A warming rack for bread and cooked food hangs inside a barbecue's windshield. It has two 4 mm rails, and a row of wires at 16.25 mm pitch forms the tray between them. Design that wire: 18 per rack, 540,000 a year.

Datum: the rear rail's axis. Square to the rack, the front rail lies 74 mm forward and 18 mm lower; the rack hangs leaning 2.3 degrees forward. The windshield is about 5.5 mm behind the datum, and the cooking grate passes below, so stay within 36 mm under it as the rack hangs.

The food weighs up to 0.8 kg, and all of it may rest on one wire. It must not roll off at front or back. Hands reach in from the front, so no wire end may point up at them. The rack gets hot and greasy.

One bent wire can be back, floor and front of the tray at once. From the rear rail it drops 32 mm, runs 74 mm forward and rises 14 mm to the front rail, with 6 mm bend radii. The food sits in a trough, and the underside lies 33 mm below the rear rail, or just under 36 mm at its front as the rack leans, clear of the grate.

The wire passes behind each rail, and its end is turned forward over the top by 110 degrees. The ends then hug the rails, and each rail gets a close seat for the resistance weld. A turn of 70 degrees would leave the ends pointing about 20 degrees above level, and at the front rail that is toward the hands. At 110 degrees they point about 20 degrees below level, over the rails' front. They reach 0.5 mm below the rails' tops, so for welding the wires are hooked over the rear rail from behind, and the front rail is brought up under them from below. The rack's four long wires and four hook wires end at the front rail in the same way, and their designer is asked for the same 110 degrees.

2.5 mm S355 wire is enough: 8 N at the middle of one floor gives 8 x 74 / 4 = 148 N mm, or 96 MPa. Behind the rear rail it just fits in front of the windshield.

It is chromed after welding, together with the rack.

The part in OpenSCAD (millimetres):

```openscad
// Rack wire. x runs along the rails, -y forward and z up; the origin is on the wire's axis, level with the rear rail's axis and 3.21 mm behind it.

$fn = 96;

SET_DOWN = 0.04;
RACK_WIRE_D = 2.5;
RACK_RAIL_D = 4;
// no fall is built into the floor, so that the cooking grate passes under it
RACK_BACK = 32;
RACK_DEPTH = 74;
RACK_FRONT = 18;
RACK_R = 6;
RACK_OFFSET = (RACK_WIRE_D + RACK_RAIL_D) / 2 - SET_DOWN;
// the wires' ends are turned over the rails and past level, so that they point down
CURL = 110;
CURL_TAIL = 1;
eps = 0.01;

// The modules draw the wire flat, with y as their x and z as their y.

// A straight wire from the origin.
module straight(length) {
    rotate([-90, 0, 0])
        cylinder(d = RACK_WIRE_D, h = length);
}

// A bend about the origin, counterclockwise from the x axis.
module bend(r, angle) {
    rotate_extrude(angle = angle)
        translate([r, 0])
            circle(d = RACK_WIRE_D);
}

// The end of an upright rack wire at y, round the rail that lies in front of it at z.
module curl(y, z) {
    translate([y - RACK_OFFSET, z, 0]) {
        bend(RACK_OFFSET, CURL);
        rotate(CURL)
            translate([RACK_OFFSET, -eps, 0])
                straight(CURL_TAIL + eps);
    }
}

rotate([90, 0, 90])
    union() {
        curl(0, 0);

        // back upright
        translate([0, -RACK_BACK + RACK_R - eps, 0])
            straight(RACK_BACK - RACK_R + 2 * eps);

        translate([-RACK_R, -RACK_BACK + RACK_R, 0])
            rotate(-90)
                bend(RACK_R, 90);

        // floor
        translate([-RACK_R + eps, -RACK_BACK, 0])
            rotate(90)
                straight(RACK_DEPTH - 2 * RACK_R + 2 * eps);

        translate([-RACK_DEPTH + RACK_R, -RACK_BACK + RACK_R, 0])
            rotate(180)
                bend(RACK_R, 90);

        // front upright
        translate([-RACK_DEPTH, -RACK_BACK + RACK_R - eps, 0])
            straight(RACK_BACK - RACK_R - RACK_FRONT + 2 * eps);

        curl(-RACK_DEPTH, -RACK_FRONT);
    }
```
